This shaft joins a flat motor to the wave generator of a strain wave gear. It turns at up to 3,120 rpm and carries 1.3 N m at peak. Heights run from the wave generator's inner end toward the motor.

- Wave generator: 0 to 15.2, bore 14, with a low key 5 x 3 x 12 (DIN 6885-3) centred at 7.6. A 14 x 1 circlip (DIN 471) holds it below 0.
- Two ball bearings, bore 12: 17.7 to 29.7, then a 1 mm support washer.
- Aluminium rotor hub, bore 10: 30.7 to 36.2. It must turn with the shaft and has no keyway.
- Through the middle passes a 6 mm rod that turns with the joint. A magnet at its end, flush at 36.2, is read by a sensor just beyond. The motor must lift off over rod and magnet.

Four drives a frame make 160 a year.

The magnet ends inside the shaft's nose, so a magnetic steel would draw off the field that the sensor reads. Stainless 303 is close to non-magnetic and turns well.

A 7 mm bore runs right through and leaves 0.5 mm round the rod. Outside, the diameters step down toward the motor: 13.98 mm for the wave generator, 12.006 for a light press in the bearings, and 9.98 for the rotor hub. Retaining compound in the 0.02 mm of play there replaces a key. A 16 mm collar, 2.5 mm wide, spaces the wave generator from the bearings and gives both a shoulder.

The nose has the thinnest wall, 1.5 mm. At 1.3 N m its shear stress is 16 × 1,300 × 9.98 / (π × (9.98⁴ - 7⁴)) = 8.8 MPa. A press fit would load it far more: in a hub 43 mm across, 0.04 mm of interference gives a pressure of about 119 MPa, and so 2 × 119 × 10² / (10² - 7²) = 467 MPa round the bore, where annealed 303 yields at about 240. The nose would yield as the hub was pressed on, so the hub is bonded instead: over 4.9 mm of length, 1.3 N m shears that bond by only 1,300 / (π × 10² × 4.9 / 2) = 1.7 MPa. An activator goes on first, as retaining compound cures slowly on stainless steel. Under the keyseat, milled 1.9 mm deep, 1.6 mm is left. The circlip's groove is 13.4 mm across and 1.1 wide.

The part in CadQuery (millimetres):

```python
"""Rotor shaft. Z runs toward the motor; the wave generator's inner end, from which the heights are given, lies at z = 44.3."""

import cadquery as cq

EDGE = 0.3
PLAY = 0.01  # off the radius of a pilot
ROLLER_B = 13
ROLLER_Z = 6.5
ROLLER_TOP = ROLLER_Z + ROLLER_B
CUP_L = 21.8
WAVE_L = 15.2
WAVE_BORE = 14
KEY = 5
KEY_L = 12
KEY_SEAT = 1.9
CUP_Z = ROLLER_TOP + 3
SPLINE_Z = CUP_Z + CUP_L
WAVE_TOP = SPLINE_Z + WAVE_L
BALL_D = 12
BALL_B = 6
BALL_Z = 62
TUBE_TOP = BALL_Z + 2 * BALL_B
BALL_JOURNAL = BALL_D + 0.006
SHIM_T = 1
SHAFT_Z, SHAFT_TOP, SHAFT_BORE, SHAFT_COLLAR, SHAFT_NOSE = 41.5, 80.5, 7, 16, 10  # the bore passes over the encoder magnet, so the motor lifts off
CLIP_GROOVE, CLIP_T = 13.4, 1  # DIN 471, 14 x 1
KEY_Z = SPLINE_Z + WAVE_L / 2

shaft = (
    cq.Workplane("XY", origin=(0, 0, SHAFT_Z))
    .circle(WAVE_BORE / 2 - PLAY)
    .extrude(SPLINE_Z - CLIP_T - 0.1 - SHAFT_Z)
    .faces("<Z").edges().chamfer(EDGE)
    .faces(">Z").workplane().circle(CLIP_GROOVE / 2).extrude(CLIP_T + 0.1)
    .faces(">Z").workplane().circle(WAVE_BORE / 2 - PLAY).extrude(WAVE_L)
    .faces(">Z").workplane().circle(SHAFT_COLLAR / 2).extrude(BALL_Z - WAVE_TOP)
    .faces(">Z").workplane().circle(BALL_JOURNAL / 2).extrude(TUBE_TOP + SHIM_T - BALL_Z)
    .faces(">Z").edges().chamfer(EDGE)
    # the hub is bonded on: a press fit would make the nose yield
    .faces(">Z").workplane().circle(SHAFT_NOSE / 2 - PLAY).extrude(SHAFT_TOP - TUBE_TOP - SHIM_T)
    .faces(">Z").edges().chamfer(EDGE)
    .faces(">Z").workplane().hole(SHAFT_BORE)
)

keyway = (
    cq.Workplane(cq.Plane(origin=(0, WAVE_BORE / 2 - KEY_SEAT, KEY_Z), xDir=(0, 0, 1), normal=(0, 1, 0)))
    .slot2D(KEY_L, KEY)
    .extrude(KEY)
)

result = shaft.cut(keyway)
```
